- Purpose: one of eight struts that carry a charging loop outside a drone's motors and keep it electrically apart from the metal frame. It stays with the loop when that is lifted off.
- Datum: the motor's axis; x runs outward along the strut.
- Inner end: an aluminium saddle, open above, 12.2 mm wide from x = 36 to 60, with its floor 4 mm below the strut's axis. An M4 thread in the floor at x = 53 takes a screw with a 9.4 mm flange.
- Outer end: a plastic socket, 12.3 mm bore and 22 mm deep, with its bottom at x = 122. An upright rib there, 3.8 mm wide, stands 2 mm into the socket.
- Loop and frame can differ by 1.5 mm either way along x.
- Loads: 0.11 kg of loop at 3 g, about 3.2 N.
- The loop carries up to 335 V at 81 kHz. Damp air.
- Quantity: 160 a year.

The strut itself must insulate, so I use phenolic rod. At 12 mm it fits both neighbours as bought. It is sawn to 78 mm, which leaves its inner end at x = 44.

The inner 20 mm has two flats, 8 mm apart. The lower lies on the saddle's floor and sets the angle; the upper takes the screw's flange. The screw passes a 4.5 mm slot that allows the 1.5 mm each way.

From the outer end a 9 mm bore runs 50 mm deep and saves weight, leaving a 1.5 mm wall. The end under the screw stays solid. Bending in the bored part is at most 3.2 N x 62 mm / 116 mm³, under 2 MPa.

A notch 4 mm wide across the outer end drops over the socket's rib. It clocks the flats to the loop while the bond sets.

The part in build123d (millimetres):

```python
"""Outrigger. An insulating rod, bored from its outer end, which keeps the loop off the frame. It is bonded in its corner block and comes off with the loop. Origin on its own axis at the inner end, 44 mm out from the motor's axis."""

from build123d import *

M4_CLEAR = 4.5
LOOP_SCREW_X = 53
OUTRIGGER_D = 12
OUTRIGGER_X = 44
OUTRIGGER_L = 78
OUTRIGGER_BORE, OUTRIGGER_BORE_L = 9, 50
TONGUE_T = 8
TONGUE_L = 20
NOTCH_W, NOTCH_L = 4, 2  # a rib in the corner block clocks it by this notch
LOOP_FLOAT = 1.5  # each way along the arm until its screw is tight, for the scatter of loop and arms
HANGING = (Align.CENTER, Align.CENTER, Align.MAX)

with BuildPart() as outrigger:
    with Locations(Plane((OUTRIGGER_L, 0, 0), z_dir=(1, 0, 0))):
        Cylinder(OUTRIGGER_D / 2, OUTRIGGER_L, align=HANGING)
        Hole(OUTRIGGER_BORE / 2, OUTRIGGER_BORE_L)
    with BuildSketch(Plane.XZ):
        with Locations((0, -TONGUE_T), (0, TONGUE_T)):
            Rectangle(2 * TONGUE_L, TONGUE_T)
    extrude(amount=OUTRIGGER_D, both=True, mode=Mode.SUBTRACT)
    with BuildSketch():
        with Locations((LOOP_SCREW_X - OUTRIGGER_X, 0)):
            SlotCenterToCenter(2 * LOOP_FLOAT, M4_CLEAR)
        with Locations((OUTRIGGER_L, 0)):
            SlotCenterToCenter(2 * NOTCH_L, NOTCH_W)
    extrude(amount=OUTRIGGER_D, both=True, mode=Mode.SUBTRACT)

result = outrigger.part
```
